An upright bearing housing at the end of a lifting arm has a small cone brake in its top. A short-stroke air cylinder presses the cone down. This part closes the housing and carries the cylinder.

Heights are from the housing's top face:
- Housing: 88 mm outside, 71.97 mm bore, four M4 threads 10 mm deep on an 80 mm circle, at 45° to the line through the cone's holes
- Cheeks: two plates welded to the housing's sides, 88 mm apart, which rise 28 mm above its top face; the part sits between them
- Air cylinder: body 52 mm in diameter, standing on the part; threaded nose M24 × 1.5, 11 mm long
- Cone: two 8.5 mm holes, 13 mm deep and 38 mm apart, for the pins that keep it from turning; its top lies 4.75 mm down when released and drops 2 mm to brake
- Thrust 0.7 kN, torque 16 N m
- Dust must stay out
- 60 wanted yearly

Everything on this lid must share one axis: housing, cylinder and cone. So it is turned from S235 bar, with its M24 × 1.5 thread, and then drilled and reamed in a jig.

A spigot of 71.9 mm centres it in the bore with 0.07 mm of play. The spigot is 4 mm deep, which stops 0.75 mm above the released cone. Together with the 8 mm flange it gives 12 mm of thickness, enough for the whole 11 mm nose.

Two reamed 8 mm holes, 38 mm apart, take pressed dowels that reach down into the cone. Each bears 16 / 0.038 = 420 N and is held over the full 12 mm, so it stays upright.

Four 4.5 mm holes on the 80 mm circle take M4 screws. They share 0.7 kN, and their heads clear the cylinder's body by 10 mm. The flange is 87 mm across. Flush with the housing at 88 mm, it would have no gap between the cheeks, which are also 88 mm apart, and could jam there; 87 mm gives 0.5 mm at each side.

The part in CadQuery (millimetres):

```python
"""Canister lid."""

import cadquery as cq

CLEAR = {4: 4.5, 5: 5.5, 6: 6.6, 8: 9, 10: 11, 12: 13.5, 16: 18}
LEAD_IN = 0.5
B30207 = (35, 72, 18.25, 17, 15)
CAN_D = 88
CAN_LID_D = CAN_D - 1  # 0.5 clear of each cheek
CAN_LID_T = 8
CAN_LID_PCD = 80
DOWEL_PCD = 38
CAP_NOSE = 24
LID_SPIGOT = 4


def make_canister_lid():
    return (
        cq.Workplane("XY")
        .circle(CAN_LID_D / 2)
        .extrude(CAN_LID_T)
        .faces(">Z")
        .edges()
        .chamfer(LEAD_IN)
        .faces("<Z")
        .workplane()
        .circle((B30207[1] - 0.1) / 2)
        .extrude(LID_SPIGOT)
        .faces("<Z")
        .edges()
        .chamfer(LEAD_IN)
        .faces(">Z")
        .workplane()
        .hole(CAP_NOSE)
        .polarArray(CAN_LID_PCD / 2, 45, 360, 4)
        .hole(CLEAR[4])
        .faces(">Z")
        .workplane()
        .polarArray(DOWEL_PCD / 2, 0, 360, 2)
        .hole(8)
    )


result = make_canister_lid()
```
